Two thin polycarbonate half-shells of a drone's body meet edge to edge, and this piece lines up and joins their edges from inside between each pair of arm stubs. Measured from the body's axis at the seam plane, the inner wall has a radius of 227.3 mm and runs through hollow blends of 76.7 mm radius into stubs 60° apart, whose inner half width is 34.8 mm at 278 mm out and grows 10° inward; above and below the seam the core's wall curves in with radii of 78 and 65 mm, and the stubs are round. Arm sockets fill the stubs from 269 mm outward and reach in to 242 mm with a narrower body, at most 65 mm across, the arms' loads go into a separate frame, and 1,200 pieces a year are needed.

At 1,200 a year a small mould pays, and polycarbonate takes the same glue as the shells and expands with them.

The strip follows the wall round the core and into both stubs, with 0.2 mm left for glue. It stops at 262 mm from the body's axis, which is 259 mm out along the stub: nearly 10 mm short of where the sockets fill the stubs, and 4 mm clear of their narrower bodies. It is 10 mm high, so each shell gets a 5 mm bonding face, and 1.8 mm thick at the seam.

From the seam both faces taper 3° up and down. That gives the mould its draft from a parting line at mid-height. It also draws the outer face back 0.26 mm at the edges, where the shells curve in by up to 0.19 mm on the core and 0.40 mm in the blends. With the glue gap, that leaves 0.06 mm at the tightest place, so the strip doesn't bind there before it reaches the seam.

The model, in FreeCAD:

```python
"""Seam strip."""

import math
import FreeCAD as App
import Part
from FreeCAD import Vector

ARM_COUNT = 6
ARM_STEP = 360 / ARM_COUNT
SKIN = 1.7
CORE_R = 229
STUB_D, STUB_END, STUB_FLARE, BLEND = 73, 278, 10, 75
STRIP_H, STRIP_T, STRIP_GAP, STRIP_R = 10, 1.8, 0.2, 262
TAPER = 3


def cos(a):
    return math.cos(math.radians(a))


def sin(a):
    return math.sin(math.radians(a))


def tan(a):
    return math.tan(math.radians(a))


def acos(x):
    return math.degrees(math.acos(x))


def polar(r, a):
    return Vector(r * cos(a), r * sin(a), 0)


# the blend's centre, the same for every inset
centre_r = CORE_R + BLEND
flank = STUB_END * sin(STUB_FLARE) + STUB_D / 2 * cos(STUB_FLARE)  # from the axis to the stub's side
centre_a = ARM_STEP / 2 - (90 - STUB_FLARE - acos((flank + BLEND) / centre_r))


def waist(inset, end_r):
    """The body's outline at the seam."""
    r = BLEND + inset
    centre = polar(centre_r, centre_a)
    sweep = acos((centre_r**2 + r**2 - end_r**2) / (2 * centre_r * r))
    half = [centre + polar(r, centre_a + 180 - turn) for turn in (0, sweep / 2, sweep)]
    mirrored = [Vector(p.x, -p.y, 0) for p in reversed(half)]
    return mirrored + [Vector(CORE_R - inset, 0, 0)] + half


def section(z, shrink):
    """The strip's closed profile at height z, drawn in by shrink."""
    end_r = STRIP_R - shrink
    outer = waist(SKIN + STRIP_GAP + shrink, end_r)
    inner = waist(SKIN + STRIP_GAP + STRIP_T - shrink, end_r)
    end = (outer[-1] + inner[-1]).normalize() * end_r
    points = outer + [end] + inner[::-1] + [Vector(end.x, -end.y, 0)]
    points = [p + Vector(0, 0, z) for p in points]
    points.append(points[0])
    return Part.Wire([Part.Arc(*points[i:i + 3]).toShape() for i in range(0, len(points) - 1, 2)])


# lies across the seam between two stubs
shrink = STRIP_H / 2 * tan(TAPER)
strip = Part.makeLoft(
    [section(-STRIP_H / 2, shrink), section(0, 0), section(STRIP_H / 2, shrink)],
    True,  # solid
    True,  # ruled
)

result = strip
Part.show(result)
```
